A hinged belt carries wet chips up a 60° slope inside a casing. This part is the casing's straight side wall, one on the left and one on the right: 600 a year for 300 conveyors.

Measure u up the slope from the lower seam, and w square to it from the casing's underside. At u = 0 and u = 470 the wall butts the 3 mm walls of two curves, on square seams from w = 0 to 102. A pan closes the underside between both sides.

Over the belt stands a riser, its outer face 33 mm inboard of this wall's outer face. The gap between them must be closed over the chain, flush with 3 mm strips in the curves whose tops are at w = 102. The belt's wings reach w = 93 and can lift another 1.8 mm.

Chain tracks sit on the inner face, and a support leg lies flat against the outer one. A jam can press 6.4 kN lengthwise through one side.

The wall has to join two curves, hold tracks and roof over a chain. Both of its long edges are straight, so a single fold does the roofing: a 3 mm S235 blank is laser cut and its top edge bent inward on the brake, with an inside radius of 3 mm. The shoulder ends 33 mm from the outer face, where the riser meets it. Folding inward leaves the outside flat for the leg.

The shoulder's underside is at 99 mm. Wings lifted to 94.8 mm still pass 4.2 mm below it.

I keep to 3 mm so that wall and shoulder meet their neighbours flush at the seams. Strength doesn't ask for more: the section is about 390 mm², so the jam gives 6,400 / 390 = 16 N/mm² in direct compression.

Both ends are square and the piece is the same from either end. Turned round, it fits the other side, so 600 a year are one part and not two hands. The outside edges are broken, and paint follows welding.

CAD program (FreeCAD, mm):

```python
"""Incline wall.

x runs along the slope from mid-length (u = 235), and z is w. The outer face is y = 0, with the inside toward -y.
"""

import FreeCAD as App
import Part
from FreeCAD import Vector
from math import cos, radians, sin

WALL = 3
WIDTH, DEPTH, INCLINE = 254, 102, 60
INTAKE_Z, HEAD_FLOOR = 104, 737  # undersides of the two level runs
CURVE_R = 175  # inside radius of the neck (upper curve) and the knee (lower curve)
OPENING = 182  # between the lips, which hang down inside the belt's wings
HALF = WIDTH / 2
INSIDE = HALF - WALL
RISER_Y = OPENING / 2 + WALL
SHOULDER_W = INSIDE - RISER_Y
OUTER_R = CURVE_R + DEPTH
INCLINE_L = (HEAD_FLOOR - INTAKE_Z - (CURVE_R + OUTER_R) * (1 - cos(radians(INCLINE)))) / sin(radians(INCLINE))


def shoulder_section(x, top):
    """The wall's top edge, folded inward over the chain."""
    bend = 2 * WALL
    center = Vector(x, -bend, top - bend)
    diagonal = Vector(0, cos(radians(45)), sin(radians(45)))
    end = -(SHOULDER_W + WALL)

    outer_start = Vector(x, 0, top - bend)
    outer_end = Vector(x, -bend, top)
    tip_top = Vector(x, end, top)
    tip_bottom = Vector(x, end, top - WALL)
    inner_end = Vector(x, -bend, top - WALL)
    inner_start = Vector(x, -WALL, top - bend)

    return Part.Face(Part.Wire([
        Part.Arc(outer_start, center + diagonal * bend, outer_end).toShape(),
        Part.LineSegment(outer_end, tip_top).toShape(),
        Part.LineSegment(tip_top, tip_bottom).toShape(),
        Part.LineSegment(tip_bottom, inner_end).toShape(),
        Part.Arc(inner_end, center + diagonal * (bend - WALL), inner_start).toShape(),
        Part.LineSegment(inner_start, outer_start).toShape(),
    ]))


wall = Part.makeBox(INCLINE_L, WALL, DEPTH - 2 * WALL, Vector(-INCLINE_L / 2, -WALL, 0))
shoulder = shoulder_section(-INCLINE_L / 2, DEPTH).extrude(Vector(INCLINE_L, 0, 0))

result = wall.fuse(shoulder).removeSplitter()
Part.show(result)
```
